Technicians change the rubber septum of a gas injector often, and by hand. We need the cap that holds it, two per instrument and 800 a year. Heights count from the rim of the septum's holder. The septum is 11 mm across and 3 mm thick, lies in a room 12 mm across, and stands 0.5 mm proud of the rim; it must be squeezed by exactly that. The holder has an M16 x 1 outside thread from 2.5 to 6.5 mm below the rim, and above it a plain neck 14.4 mm across. A nut's face also lies 6.5 mm below.

A 0.63 mm needle comes from above, up to 2 mm off line, and a sprung foot presses on the cap with up to 6 N. The cap's top may be at most 5 mm above the rim, or the needle falls short. Gas at up to 10 bar pushes on the septum. The cap stays below 100 °C.

The squeeze should not depend on the technician's hand. The cap's flat ceiling therefore seats on the holder's rim, where the septum is pressed by 0.5 mm. But the holder leaves the rubber too little room to spread: pressed to 2.5 mm, the septum's 285 mm³ meet a room of 283 mm³, and heat swells them further. The cap can then bind on rubber before it reaches the rim. The holder's designer is therefore asked to bore the room out from 12 to 12.8 mm. That gives 322 mm³, enough for the septum near 100 °C, when it has swollen by some 7% to 305 mm³, and leaves a rim 0.8 mm wide for the cap to seat on.

It is turned from aluminium, anodised, 28 mm across and knurled for the fingers. It is 10 mm high: 4 mm of roof above the rim, within the needle's reach, and a 6 mm skirt that stops 0.5 mm above the nut. The thread engages over 3.5 mm. Ten bar on the whole septum is 95 N, about 1 MPa of shear in that thread.

A funnel, 6 mm wide at the top and 2.4 mm deep with 45° sides, catches a needle 2 mm off line and leads it into a 1.2 mm hole. The hole is small, so the septum stays backed almost up to the needle. Round the funnel the top is flat for the sprung foot.

Near 100 °C the cap burns bare fingers at a touch, and nothing on it prevents that. The injector must cool until its heater reads below 50 °C before the cap is turned, and the cover's designer is asked for a hot-surface mark, 25 mm high, beside the cap that says so. Once it is cool, the gas must be shut off and let out too, or up to 10 bar blows past the septum as the cap comes loose. The model below draws the cap alone.

The part in FreeCAD (millimetres):

```python
"""Septum cap. It seats on the holder's rim, which limits the septum's squeeze; a funnel leads the needle in.
z = 0 lies 62.5 below that rim, on the plate that carries the injector. The knurl is not drawn."""

import FreeCAD as App
import Part
from FreeCAD import Vector


def turned(*profile):
    """Revolves (radius, height) corners about the Z axis."""
    points = [Vector(r, 0, z) for r, z in profile]
    face = Part.Face(Part.makePolygon(points + points[:1]))
    return face.revolve(Vector(0, 0, 0), Vector(0, 0, 1), 360)


INJECTOR_TOP = 50
CAP_THREAD = 16
SEPTUM_Z = INJECTOR_TOP + 10
SEPTUM = 3
SEPTUM_SQUEEZE = 0.5
HOLDER_RIM = SEPTUM_Z + SEPTUM - SEPTUM_SQUEEZE
CAP_D, CAP_LOW, CAP_TOP = 28, HOLDER_RIM - 6, HOLDER_RIM + 4
CAP_RUN_OUT = HOLDER_RIM - 1.6

thread = CAP_THREAD / 2
part = turned((thread, CAP_LOW), (CAP_D / 2 - 0.5, CAP_LOW), (CAP_D / 2, CAP_LOW + 0.5),
              (CAP_D / 2, CAP_TOP - 1.5), (CAP_D / 2 - 1.5, CAP_TOP),
              (3, CAP_TOP), (0.6, CAP_TOP - 2.4), (0.6, HOLDER_RIM),
              (thread - 0.5, HOLDER_RIM), (thread - 0.5, CAP_RUN_OUT), (thread, CAP_RUN_OUT))

result = part
Part.show(result)
```
